A throttle servo needs a shelf between two upright frames in an aircraft's tail. The shelf must leave with the rear frame, the firewall, when the engine is taken out backwards.

Measure from the centreline (x to the right), stations aft from the nose, z from the wing's chord plane. The front frame occupies stations 794 to 797 and has two slots, 15 x 4.5 mm; the firewall occupies 864 to 870 and has two of 14.5 x 4.25. All are centred on x = ±44, z = -3. The body leaves 130 mm of width.

The servo lies flat, 10 mm thick and centred on z = 0. Its case spans x = -11.5 to 23.5 and stations 819 to 849; its arm, with its screw, turns beyond the case, to x = 31. Three lugs with their undersides at z = -1 take M2 screws at (15.5, 815), (15.5, 853) and (-15.5, 834). At stall the throttle rod pulls or pushes up to 110 N fore and aft. Petrol may drip here. Annual need: 40.

Everything here is flat, so 4 mm birch plywood, cut by laser, does the job; it needs a coat of varnish to keep petrol out.

The plate is 122 mm wide and 66 mm long, and stands in the 67 mm between the frames. Two 14 mm tabs at each end pass right through the slots. The rear ones are bonded into the firewall. The front ones stay dry in their looser slots, so they carry the shelf's front edge but slide out when the firewall is drawn back. The 1 mm left over is play at the front edge, which only the tabs cross. A plate that fills the gap meets the front frame before the firewall is home, if the frames stand even slightly less than 67 mm apart.

One window, about 31 x 44 mm, lets the servo sink 4 mm, flush with the plate's underside, and gives its arm room to turn. The lugs then lie on the top face. Plywood this thin holds no M2 thread, so the three holes are 3 mm, for flanged nuts bonded in from below. The 110 N from the rod runs parallel to the plate, the direction in which it is stiffest.

CAD program (FreeCAD, mm):

```python
"""Engine bay floor. Carries the throttle servo; bonded to the firewall, it only plugs into the front frame, which is REAR_FRAME here.
y is minus the station; z = 0 is the plate's underside, 5 mm below the chord plane."""

import FreeCAD as App
import Part
from FreeCAD import Vector

TAIL_END = 870
SERVO_PLY = 4
SERVO_BACK = -7
SERVO_FRONT = 23
SERVO_HEIGHT = 35
SERVO_LUGS = [(-11, -8), (27, -8), (8, -39)]
BLIND_NUT_D = 3
ARM_PLANE = 2.5
REAR_FRAME = 794
THICK_PLY = 6
THIN_PLY = 3
THROTTLE_X = 26
THROTTLE_SERVO_STATION = 826
ENGINE_FLOOR_HALF = 61
FLOOR_PLAY = 1  # between the plate's front edge and the front frame, so that the firewall comes home


def spot(x, station, z=0):
    return Vector(x, -station, z)


THROTTLE_SERVO = spot(THROTTLE_X - ARM_PLANE, THROTTLE_SERVO_STATION)
FIREWALL = TAIL_END - THICK_PLY


def servo_window(servo):
    """The window for a servo and its arm in a floor, and the places of its three screws."""
    at = lambda x, z: servo + Vector(z, -x, 0)
    back, front, foot, head = SERVO_BACK - 0.3, SERVO_FRONT + 0.3, -SERVO_HEIGHT - 0.3, 9
    corners = [at(back, foot), at(front, foot), at(front, head), at(back, head)]
    return Part.Face(Part.makePolygon(corners + corners[:1])), [at(*lug) for lug in SERVO_LUGS]


FLOOR_TABS, FLOOR_TAB = (44, -44), 14

front = REAR_FRAME + THIN_PLY + FLOOR_PLAY
window, screws = servo_window(THROTTLE_SERVO)

plate = Part.makeBox(2 * ENGINE_FLOOR_HALF, FIREWALL - front, SERVO_PLY, spot(-ENGINE_FLOOR_HALF, FIREWALL))
tabs = [Part.makeBox(FLOOR_TAB, TAIL_END - REAR_FRAME, SERVO_PLY, spot(x - FLOOR_TAB / 2, TAIL_END)) for x in FLOOR_TABS]
floor = plate.multiFuse(tabs).removeSplitter()

floor = floor.cut(window.extrude(Vector(0, 0, SERVO_PLY)))
for screw in screws:
    floor = floor.cut(Part.makeCylinder(BLIND_NUT_D / 2, SERVO_PLY, screw))

result = floor
Part.show(result)
```
